Each laboratory stirrer has two control knobs, one for heat and one for speed, so 20,000 a year. Users turn them in wet gloves and press them to start or stop. They are wiped with 70% ethanol.

Datum is the panel's face on the shaft's axis. The shaft is 6 mm in diameter and 4.5 mm over its flat. The flat is 7 mm long and ends at the shaft's tip, 10 mm above the panel. A click takes 10 N mm to turn; a press takes about 5 N over 0.5 mm. Around the shaft a drip sill about 15 mm across stands 1.5 mm high, inside an 18 mm opening in the panel's label. The knob should hide both. The two shafts are 42 mm apart, and turning one knob must not catch the other.

It must push on by hand without tools, and must not rattle or work loose.

A wet glove needs grip more than force: 10 N mm at a 16 mm radius is 0.6 N. I make the knob 32 mm across with 60 fine flutes, which leaves 10 mm between neighbours. It is moulded in ABS, hollow, with a top 1.7 mm thick.

The skirt's bore is about 27 mm, so it covers sill and opening. The shaft's tip meets the ceiling 8.3 mm up inside, which puts the skirt 1.7 mm above the panel, or 1.2 mm when pressed.

A plain moulded bore would be either loose or too tight. Here the bore has 0.08 mm of play all round at the boss's mouth, which the draft narrows to 0.03 mm at the ceiling, and five small ribs take it up, three on the round side and two on the flat. They squeeze the shaft by 0.08 mm across. A 1.2 mm slit divides the boss into two halves that spring apart, so the grip does not hang on the last hundredth. Flutes, ribs and slit all run along the mould's pull.

CAD program (CadQuery, mm):

```python
"""Knob. Z = 0 is the skirt's lower edge, 1.7 mm above the panel's face; Z points out of the panel."""

import math
import cadquery as cq

DRAFT = 1
CORE_DRAFT = 1.5
KNOB_D = 32
KNOB_FACE_D = 27
KNOB_LIFT = 1.7
KNOB_H = 10
FLUTES = 60
BORE_PLAY, BORE_DRAFT, CRUSH_R, CRUSH, SLIT = 0.1, 0.5, 0.5, 0.04, 1.2  # ribs in the knob's slit boss spring 0.08 across the shaft
DISPLAY_Z = -11.5
SHAFT_D = 6
SHAFT_FLAT = 4.5
SHAFT_TOP = 21.5
FLAT_L = 7

KNOB_CEILING = DISPLAY_Z + SHAFT_TOP - KNOB_LIFT

lean, flat = math.tan(math.radians(CORE_DRAFT)), SHAFT_FLAT - SHAFT_D / 2


def bore():  # for the 6 mm D shaft
    r, y = SHAFT_D / 2 + BORE_PLAY, flat + BORE_PLAY
    x = math.sqrt(r**2 - y**2)
    return cq.Workplane("XY").moveTo(-x, y).threePointArc((0, -r), (x, y)).close()


knob = (
    cq.Workplane("XZ")
    .polyline([
        (0, KNOB_H), (0, KNOB_CEILING), (KNOB_D / 2 - 3.2, KNOB_CEILING), (KNOB_D / 2 - 2.4, KNOB_CEILING - 0.8), (KNOB_D / 2 - 2.2, 0), (KNOB_D / 2, 0),
        (KNOB_D / 2 - lean * (KNOB_H - 1.2), KNOB_H - 1.2), (KNOB_FACE_D / 2, KNOB_H),
    ])
    .close()
    .revolve(360, (0, 0, 0), (0, 1, 0))
)

flute = cq.Solid.makeCone(0.5, 0.65, KNOB_H + 2, cq.Vector(0, 0, -1), cq.Vector(0, 0, 1))
tilt = cq.Location(cq.Vector(0, 0, 0), cq.Vector(0, 1, 0), -CORE_DRAFT)
flutes = (
    cq.Workplane("XY")
    .polarArray(KNOB_D / 2 + 0.1, 0, 360, FLUTES)
    .eachpoint(lambda loc: flute.moved(loc * tilt))
)
knob = knob.cut(flutes)

# the boss narrows downward
boss = (
    bore()
    .offset2D(1.2)
    .extrude(FLAT_L - 0.3, taper=DRAFT)
    .mirror("XY")
    .translate((0, 0, KNOB_CEILING + 0.2))
)
knob = knob.union(boss).cut(bore().extrude(KNOB_CEILING, taper=BORE_DRAFT))

# three ribs on the round, two on the flat
ceiling = cq.Plane(origin=(0, 0, KNOB_CEILING))
round_ribs = (
    cq.Workplane(ceiling)
    .polarArray(SHAFT_D / 2 + CRUSH_R - CRUSH, 210, 120, 3)
    .circle(CRUSH_R)
    .extrude(1.5 - FLAT_L)
)
flat_ribs = (
    cq.Workplane(ceiling)
    .pushPoints([(x, flat + CRUSH_R - CRUSH) for x in (-1.5, 1.5)])
    .circle(CRUSH_R)
    .extrude(1.5 - FLAT_L)
)
knob = knob.union(round_ribs).union(flat_ribs)

slit = (
    cq.Workplane("XY")
    .placeSketch(cq.Sketch().rect(2 * SHAFT_D, SLIT).vertices().fillet(0.3))
    .extrude(KNOB_CEILING, taper=DRAFT)
)
knob = knob.cut(slit)

result = knob
```
